- The moving plate of a two-axis stage: it rides across on rails behind it and carries an upright lift in front.
- Datum: cross screw axis; positions are sideways / up.
- Back: four guide blocks, 34 high, at ±27 / ±39, with M4 screws 13 above and below each centre; a nut block at 0 / 0 with M4 at ±11 / ±13.
- Front: a 15 mm rail 350 long at -28, from -254 to 96, M4 every 60. Feed screw at 9; its 38 wide tail block is at -188.
- Top end, at 98: the lift's drive, with M5 threads ±33.5 and 4 mm dowels ±22 about the feed screw.
- Also stop bushes, end switches, a cover and a cable bracket.
- Tool axis 69 ahead of the feed screw; 590 N peak along it.
- Free width between the battery trays: 356 less a travel of 250.
- Damp, dusty. 20 a year.

This plate holds two axes square to each other, so I mill both sides of one 6061 flat bar. Steel would weigh nearly three times as much on a part that the cross drive must move.

It is 96 wide, inside the 106 that the trays leave, and 358 long, just over the rail. Ridges 2 mm high are left standing: two on the back for the guide blocks, two in front for rail and tail block. Each part is pushed against its shoulder and needs no aligning.

The 590 N peak acts 69 mm ahead of the feed screw, which bends the plate by 40,700 N mm. Across a row of counterbores 81 mm of width remain. At 12 mm thickness the stress is 40,700 / (81 x 12² / 6) = 21 N/mm².

The blocks' screws go in from the front, sunk below the surface so that the lift passes over them. The top end is tapped and reamed in a jig, and the edges take the cover's screws.

The part in build123d (millimetres):

```python
"""Carriage plate. Its rail seat is Z = 0, and Y is measured from the cross screw."""

import math
from build123d import *

CLEAR = {3: 3.4, 4: 4.5, 5: 5.5, 6: 6.6, 8: 9, 10: 11}
CORE = {3: 2.5, 4: 3.3, 5: 4.2, 6: 5, 8: 6.8, 10: 8.5}
PITCH = {3: 0.5, 4: 0.7, 5: 0.8, 6: 1, 8: 1.25, 10: 1.5}
COUNTERBORE = {4: (7.5, 4.4)}
DOWEL_D, DOWEL_L, DOWEL_CORE = 4, 16, 3.9  # ISO 2338, half in each of two reamed holes
TIGHT = 0.02
SLIP = 0.02
LIFT_STROKE = 200
OVERRUN = 5
BEAM_Z = 450
LAND = 2  # what is left standing beside the milled seats, as a shoulder for rails, blocks and tail blocks
RAIL_W = 15
RAIL_PITCH = 60
RAIL_OFFSET = 7
RAIL_SPREAD = 39
BLOCK_W = 34
BLOCK_HOLES = 26
CROSS_BLOCKS = (-27, 27)  # two short blocks on each rail take a side force at the tool as a couple
NUT_L = 35
NUT_HOLES = (26, 22)
CARRIAGE_W = 96
SLIDE_T = 12
CARRIAGE_Z = (190, 548)
LIFT_RAIL_X, LIFT_SCREW_X, LIFT_RAIL_Z = -28, 9, 371
LIFT_NUT_Z = 510
COVER_SCREWS_Z = (280, 512)
LIFT_TAIL = 262
BUFFER_OFF = 13.5
BUFFER_D = 10
SWITCH_OFF = 12
TRIP = 1
LEAD_WAY, LEAD_WAY_D = [(39, 335), (39, 524)], 8  # the lower switch's lead runs inside the cover
DRIVE_FOOT = (33.5, 6)
DRIVE_DOWELS = 22
TAIL, TAIL_SCREWS = (38, 27, 15), 14
SHELF_SCREWS = [(-41, 522), (-41, 540), (-17, 521)]
LEFT = (1, 0, 0)
BACK = (0, 1, 0)
STANDING, HANGING = (Align.CENTER, Align.CENTER, Align.MIN), (Align.CENTER, Align.CENTER, Align.MAX)


def tan(angle):
    return math.tan(math.radians(angle))


def corners(w, h, at=(0, 0)):
    return [(at[0] + i * w / 2, at[1] + j * h / 2) for i in (-1, 1) for j in (-1, 1)]


def moved(points, by):
    return [(x + by[0], y + by[1]) for x, y in points]


def drill(face, points, d, depth):
    with Locations(face), Locations(*points):
        Cylinder(d / 2, depth, align=HANGING, mode=Mode.SUBTRACT)


def tap(face, points, size, depth):
    """A blind thread, drilled three pitches deeper."""
    drill(face, points, size, depth)
    drill(face, points, CORE[size], depth + math.ceil(3 * PITCH[size]))


def ream(face, points, d, depth):
    """A dowel's blind hole, with room under the reamer; it ends in the drill's point."""
    drill(face, points, d, depth + 0.5)
    with Locations(face.offset(-depth - 0.5)), Locations(*points):
        Cone(0, DOWEL_CORE / 2, DOWEL_CORE / 2 / tan(59), align=HANGING, mode=Mode.SUBTRACT)


RAIL_HOLES = [(k - 2.5) * RAIL_PITCH + RAIL_OFFSET for k in range(6)]
TO_BUFFER, TO_SWITCH = OVERRUN + (NUT_L + BUFFER_D) / 2, TRIP + NUT_L / 2  # from the nut's middle at the end of its working stroke
LIFT_ENDS = (LIFT_NUT_Z - LIFT_STROKE, LIFT_NUT_Z)
LIFT_BUFFERS = [(LIFT_SCREW_X + BUFFER_OFF, z + s * TO_BUFFER) for z, s in zip(LIFT_ENDS, (-1, 1))]
LIFT_SWITCHES = [(LIFT_SCREW_X - SWITCH_OFF, z + s * TO_SWITCH) for z, s in zip(LIFT_ENDS, (-1, 1))]
SHORT_BLOCK_HOLES = [(0, -BLOCK_HOLES / 2), (0, BLOCK_HOLES / 2)]
CROSS_BLOCK_SCREWS = [p for s in (-1, 1) for x in CROSS_BLOCKS for p in moved(SHORT_BLOCK_HOLES, (x, BEAM_Z + s * RAIL_SPREAD))]
CROSS_BLOCK_SCREWS += corners(*NUT_HOLES[::-1], (0, BEAM_Z))
TAIL_SIDE = TAIL[0] / 2 + SLIP
BLOCK_SIDE = RAIL_SPREAD - BLOCK_W / 2
BLOCK_LANDS = [(-BLOCK_SIDE, 3 - BLOCK_SIDE), (BLOCK_SIDE - 3, BLOCK_SIDE)]
LIFT_LANDS = [(LIFT_RAIL_X + RAIL_W / 2, LIFT_SCREW_X - TAIL_SIDE), (LIFT_SCREW_X + TAIL_SIDE, LIFT_SCREW_X + TAIL_SIDE + 5)]
END_SCREWS, END_DOWELS = ([(s * x, DRIVE_FOOT[1]) for s in (-1, 1)] for x in (DRIVE_FOOT[0], DRIVE_DOWELS))  # for a drive housing
CARRIAGE_END = Plane((LIFT_SCREW_X, CARRIAGE_Z[1] - BEAM_Z, 0), x_dir=LEFT, z_dir=BACK)
CARRIAGE_EDGES = [Plane((s * CARRIAGE_W / 2, -BEAM_Z, -SLIDE_T / 2), x_dir=BACK, z_dir=(s, 0, 0)) for s in (-1, 1)]

face, t = Plane((0, -BEAM_Z, LAND)), SLIDE_T + 2 * LAND
length, middle = CARRIAGE_Z[1] - CARRIAGE_Z[0], sum(CARRIAGE_Z) / 2 - BEAM_Z
with BuildPart() as plate:
    with Locations((0, middle, 0)):
        Box(CARRIAGE_W, length, SLIDE_T, align=HANGING)
    for a, b in LIFT_LANDS:
        with Locations(((a + b) / 2, middle, 0)):
            Box(b - a, length, LAND, align=STANDING)
    for a, b in BLOCK_LANDS:
        with Locations((0, (a + b) / 2, -SLIDE_T)):
            Box(CARRIAGE_W, b - a, LAND, align=HANGING)
    drill(face, CROSS_BLOCK_SCREWS, CLEAR[4], t)
    drill(face, CROSS_BLOCK_SCREWS, COUNTERBORE[4][0], COUNTERBORE[4][1] + LAND)
    drill(face, [(LIFT_RAIL_X, LIFT_RAIL_Z + z) for z in RAIL_HOLES], 4, t)
    drill(face, [(LIFT_SCREW_X + s * TAIL_SCREWS, LIFT_TAIL) for s in (-1, 1)] + SHELF_SCREWS, 4, t)
    drill(face, LIFT_BUFFERS, 5, t)
    drill(face, LIFT_SWITCHES, 8, t)
    drill(face, LEAD_WAY, LEAD_WAY_D, t)
    tap(CARRIAGE_END, END_SCREWS, 5, 11)
    ream(CARRIAGE_END, END_DOWELS, DOWEL_D - TIGHT, DOWEL_L / 2)
    for edge in CARRIAGE_EDGES:
        tap(edge, [(z, 0) for z in COVER_SCREWS_Z], 4, 8)

result = plate.part
```
